A cylinder full of compressed springs helps to hold up a robot's arm, and its rear end has to be shut. The iron housing ends in a flange 384 mm across, with a bore of up to 324 mm and twelve M10 threads on a 352 mm circle. In normal use the flat piston, 308 mm across, stops 2 mm short of the flange's face. When the arm is unhooked for service, it rests on the closure with 15 kN. A screw head 30 mm across stands 20 mm out of the piston's centre and must stay reachable from behind. A 212 mm cap then covers that opening, held by six M6 screws on a 190 mm circle. A recess in the cap's inner face, 40 mm across and 10 mm deep, takes the end of the screw head. The outside is hosed down. Quantity: 1,000 a year.

Service decides the thickness, because only then do the springs press on the plate. The piston's rim bears 22 mm inside the screw circle, so 15 kN bends 12.7 mm plate with only about 13 MPa, and each M10 screw takes 1.25 kN. Mild steel S235 is ample.

The plate is plasma-cut, then drilled and tapped. Its outline has twelve sides, with a rounded corner at each screw. That puts metal where the screws need it and keeps the plate about flush with the round flange.

A 120 mm opening in the middle lets the piston's screw through, with room for a socket. The six M6 threads go right through the plate. The outer edge is broken on the mill, as hands touch it, and the plate is painted.

The part in build123d (millimetres):

```python
"""Rear plate."""

import math
from collections import namedtuple
from build123d import *

PITCH = {3: 0.5, 4: 0.7, 5: 0.8, 6: 1, 8: 1.25, 10: 1.5, 12: 1.75, 16: 2, 20: 2.5, 24: 3}
CLEARANCE = {3: 3.4, 4: 4.5, 5: 5.5, 6: 6.6, 8: 9, 10: 11, 12: 13.5, 16: 17.5, 20: 22}
CENTRE = [(0, 0)]
LEAD = 0.5  # lead-in chamfer of bores, spigots and shaft ends
Seat = namedtuple("Seat", "name way points d top floor inner cored island lead slope", defaults=(0, False, 0, LEAD, 45))
Holes = namedtuple("Holes", "name way points d top depth kind through head pitch", defaults=("drill", True, None, 0))


def tapped(name, way, points, d, top, depth, through=False, head=None, pitch=0):
    return Holes(name, way, points, d, top, depth, "tap", through, head, pitch or PITCH[d])


def clearance(name, way, points, screw, top, depth, head=None):
    return Holes(name, way, points, CLEARANCE[screw], top, depth, head=head)


def sense(way):
    return -1 if way[0] == "-" else 1


def spot(way, u, v, level):
    return Vector({"X": (level, u, v), "Y": (u, level, v), "Z": (u, v, level)}[way[-1]])


def polar(radius, angle, at=(0, 0)):
    return at[0] + radius * math.cos(math.radians(angle)), at[1] + radius * math.sin(math.radians(angle))


def circle_of(d, count, start=0, at=(0, 0)):
    return [polar(d / 2, start + k * 360 / count, at) for k in range(count)]


def cornered(corners, inset=0):
    """The outline of a polygon whose corners (u, v, radius) run anticlockwise, set in by so much."""
    circles = []
    for k, corner in enumerate(corners):
        before, here, after = (Vector(c[:2]) for c in (corners[k - 1], corner, corners[(k + 1) % len(corners)]))
        a, b = (here - before).normalized(), (after - here).normalized()
        hand = math.copysign(1, a.cross(b).Z)
        radius = hand * max(corner[2] - hand * inset, 3) if len(corner) > 2 else 0
        centre = here + Vector(-a.Y - b.Y, a.X + b.X) * ((radius + inset) / (1 + a.dot(b)))
        circles.append((centre.X, centre.Y, radius))
    return circles


def arcs_of(outline):
    """Start, middle and end of the arc on each circle of an outline; straights join the arcs."""
    normals = [math.degrees(math.atan2(b[1] - a[1], b[0] - a[0]) - math.acos((a[2] - b[2]) / math.dist(a[:2], b[:2])))
               for a, b in zip(outline, outline[1:] + outline[:1])]
    arcs = []
    for k, (u, v, r) in enumerate(outline):
        sweep_angle = (normals[k] - normals[k - 1]) % (360 if r > 0 else -360)
        arcs.append([polar(r, normals[k - 1] + share * sweep_angle, (u, v)) for share in (0, 0.5, 1)])
    return arcs


def wire_of(outline, place):
    arcs = [[place(*point) for point in arc] for arc in arcs_of(outline)]
    edges = []
    for arc, following in zip(arcs, arcs[1:] + arcs[:1]):
        if (arc[0] - arc[2]).length > 1e-6:
            edges.append(Edge.make_three_point_arc(*arc))
        edges.append(Edge.make_line(arc[2], following[0]))
    return Wire(edges)


def pad(way, outline, start, end, mode=Mode.ADD):
    """Extrudes an outline from one level to another."""
    sketch = Face(wire_of(outline, lambda u, v: spot(way, u, v, start)))
    extrude(sketch, abs(end - start), dir=spot(way, 0, 0, end - start).normalized(), mode=mode)


def solids_of_revolution(way, points, profile):
    sketch = Face(wire_of(cornered(profile), lambda r, level: spot(way, r, 0, level)))
    solid = Solid.revolve(sketch, 360, Axis((0, 0, 0), spot(way, 0, 0, 1)))
    return [solid.transform_shape(Matrix(Pos(spot(way, u, v, 0)).wrapped.Transformation())) for u, v in points]


def revolved(way, points, profile, mode=Mode.ADD):
    """Revolves a profile of (radius, level) or (radius, level, fillet) about an axis through each point."""
    add(solids_of_revolution(way, points, profile), mode=mode)


def disc(way, points, d, start, end, bore=0, mode=Mode.ADD):
    revolved(way, points, [(bore / 2, start), (d / 2, start), (d / 2, end), (bore / 2, end)], mode)


def tap_drill(holes):
    return round(holes.d - holes.pitch, 1)


def machine(cuts, stock=0):
    """Cuts seats and holes. With stock, the piece is the raw casting: it has only its cored seats, undersize."""
    for cut in cuts:
        r = cut.d / 2
        if isinstance(cut, Seat):
            depth, core, lead = abs(cut.top - cut.floor), cut.island / 2, cut.lead
            if stock and not cut.cored:
                continue
            if stock:
                profile = [(0, -stock - 1), (r - stock, -stock - 1), (r - stock - depth / 40, depth - stock),
                           (0, depth - stock)]
            elif core:
                profile = [(core - lead, 0), (r, 0), (r, depth), (core, depth), (core, lead)]
            else:
                profile = [(0, 0), (r + lead, 0), *([(r, lead / math.tan(math.radians(cut.slope)))] if lead else []), (r, depth), (0, depth)]
        elif stock:
            continue
        else:
            head = cut.head and [(cut.head[0] / 2, 0), (cut.head[0] / 2, cut.head[1]), (r, cut.head[1])]
            profile = [(0, 0), *(head or [(r, 0)]), (r, cut.depth)]
            if cut.kind == "tap" and not cut.through:
                r = tap_drill(cut) / 2
                profile += [(r, cut.depth), (r, cut.depth + 2 * cut.pitch)]
            profile.append((0, profile[-1][1] + (0 if cut.through else 0.6 * r)))
        revolved(cut.way, cut.points, [(x, cut.top - sense(cut.way) * deep) for x, deep in profile], Mode.SUBTRACT)


BALANCER_REAR = -178
REAR_PLATE, REAR_PLATE_T = cornered([(*corner, 30) for corner in circle_of(388, 12, 15)]), 12.7
REAR_SCREWS = tapped("rear plate screws", "-X", circle_of(352, 12, 15), 10, BALANCER_REAR, 25)
CAP_SCREWS = tapped("cap screws", "+Z", circle_of(190, 6), 6, REAR_PLATE_T, REAR_PLATE_T, True)
REAR_PLATE_HOLES = clearance("screws", "+Z", REAR_SCREWS.points, 10, REAR_PLATE_T, REAR_PLATE_T)

with BuildPart() as plate:
    pad("Z", REAR_PLATE, 0, REAR_PLATE_T)
    disc("Z", CENTRE, 120, 0, REAR_PLATE_T, mode=Mode.SUBTRACT)
    machine([REAR_PLATE_HOLES, CAP_SCREWS])

result = plate.part
```
